Please design the body of a fanless motor that takes 730 W for one minute in ten and gives about 280 W at the shaft. It is 178 mm long between a front flange and a rear plate, both about 100 mm square. Distances are from the front.

- The flange has a spigot 89.9 mm across and 3 mm long.
- The stator, 90.1 mm across, must lie from 38 to 128 mm and be held against 4 N m, also when warm.
- A bearing shield, 88.94 mm across, enters 15 mm from the rear. It must be in line with the spigot.
- Four 5 mm tie screws run through on a 74 mm square.

The housing also earths the stator and the rear parts to the flange. Hands touch it in service. Indoors, 600 a year.

The average loss is (730 - 280) x 0.1 = 45 W, and most of it must leave through the outside. A 6063 extrusion can carry ribs along its length: ten grooves a side, 5 mm wide, leave ribs 3 mm thick. Rounded at root and tip, their walls add 90 mm to each 100 mm side, nearly doubling the surface. The groove floors follow a 95 mm circle, which leaves 2.5 mm of wall round the stator, and stay clear of the tie holes in the corners.

The 90 mm bore serves both spigot and stator. It ends at 128 mm in a 0.5 mm step, which stops the stator when it is shrunk in. From there 89 mm takes the shield. Both are bored in one chucking, so they are in line.

A 3 mm hole from a groove takes a pin that locks the stator. The end edges are broken by 0.3 mm for the hands. Bore and end faces stay free of anodising, for the earth path.

CAD program (CadQuery, mm):

```python
"""Motor housing. Its front is at z = 0 and its underside faces -Y; stations (_S) count from 44 mm ahead of the front."""

import cadquery as cq
import math

EDGE_BREAK = 0.3
FLANGE_S = 44
MOTOR_W, MOTOR_LENGTH, MOTOR_CORNER = 100, 178, 4
RIB_PITCH, RIB_W, GROOVES, CORE_D, END_GROOVE = 8, 3, 10, 95, 4
RIB_TIP_R, RIB_ROOT_R = 0.5, 1
TIE_SQUARE = 74
TIE_HOLE = 5.5
SHIELD_D = 89
STATOR_D = 90
STACK = 90
STACK_S = 82
STATOR_PIN = (3, 6)  # driven in from the underside

TIE_POINTS = [(x * TIE_SQUARE / 2, y * TIE_SQUARE / 2) for x, y in ((1, 1), (-1, 1), (-1, -1), (1, -1))]


def groove_floor(x):
    """How far from the motor's middle a groove ends: on the round core, or short of the corner's tie hole."""
    last = abs(x) > (GROOVES / 2 - 1) * RIB_PITCH
    return MOTOR_W / 2 - END_GROOVE if last else round(math.sqrt((CORE_D / 2) ** 2 - (abs(x) - (RIB_PITCH - RIB_W) / 2) ** 2), 1)


GROOVE_X = [(k - (GROOVES - 1) / 2) * RIB_PITCH for k in range(GROOVES)]
STATOR_PIN_AT = (RIB_PITCH / 2, -groove_floor(RIB_PITCH / 2), STACK_S + STACK / 2)
STATOR_SEAT = STACK_S + STACK - FLANGE_S
MOTOR_BORE = [(STATOR_D + 1, 0), (STATOR_D, 0.5), (STATOR_D, STATOR_SEAT), (SHIELD_D, STATOR_SEAT), (SHIELD_D, MOTOR_LENGTH - 0.5), (SHIELD_D + 1, MOTOR_LENGTH)]


def motor_outline():
    """The sharp-cornered outline of the ribbed section, counterclockwise from the top side."""
    half, groove = MOTOR_W / 2, (RIB_PITCH - RIB_W) / 2
    side = []
    for x in reversed(GROOVE_X):
        floor = groove_floor(x)
        side += [(x + groove, half), (x + groove, floor), (x - groove, floor), (x - groove, half)]
    side.append((-half, half))
    return [(x * c - y * s, x * s + y * c) for c, s in ((1, 0), (0, 1), (-1, 0), (0, -1)) for x, y in side]


def reach(edge):
    """The smaller and the larger distance of an upright edge from the middle planes."""
    center = edge.Center()
    return sorted((abs(center.x), abs(center.y)))


SKIN = MOTOR_W / 2 - 0.01

housing = cq.Workplane("XY").polyline(motor_outline()).close().extrude(MOTOR_LENGTH)
housing = housing.edges("|Z").filter(lambda e: reach(e)[1] < SKIN).fillet(RIB_ROOT_R)
housing = housing.edges("|Z").filter(lambda e: reach(e)[1] > SKIN and reach(e)[0] < GROOVES * RIB_PITCH / 2).fillet(RIB_TIP_R)
housing = housing.edges("|Z").filter(lambda e: reach(e)[0] > SKIN).fillet(MOTOR_CORNER)
housing = housing.faces("<Z or >Z").edges().chamfer(EDGE_BREAK)

tie_holes = cq.Workplane("XY").pushPoints(TIE_POINTS).circle(TIE_HOLE / 2).extrude(MOTOR_LENGTH)
bore = (
    cq.Workplane("XZ")
    .polyline([(d / 2, z) for d, z in [(0, 0), *MOTOR_BORE, (0, MOTOR_LENGTH)]])
    .close()
    .revolve(360, (0, 0, 0), (0, 1, 0))
)
x, y, s = STATOR_PIN_AT
stator_pin = cq.Workplane("ZX", origin=(x, y, s - FLANGE_S)).circle(STATOR_PIN[0] / 2).extrude(STATOR_PIN[1])

result = housing.cut(tie_holes).cut(bore).cut(stator_pin)
```
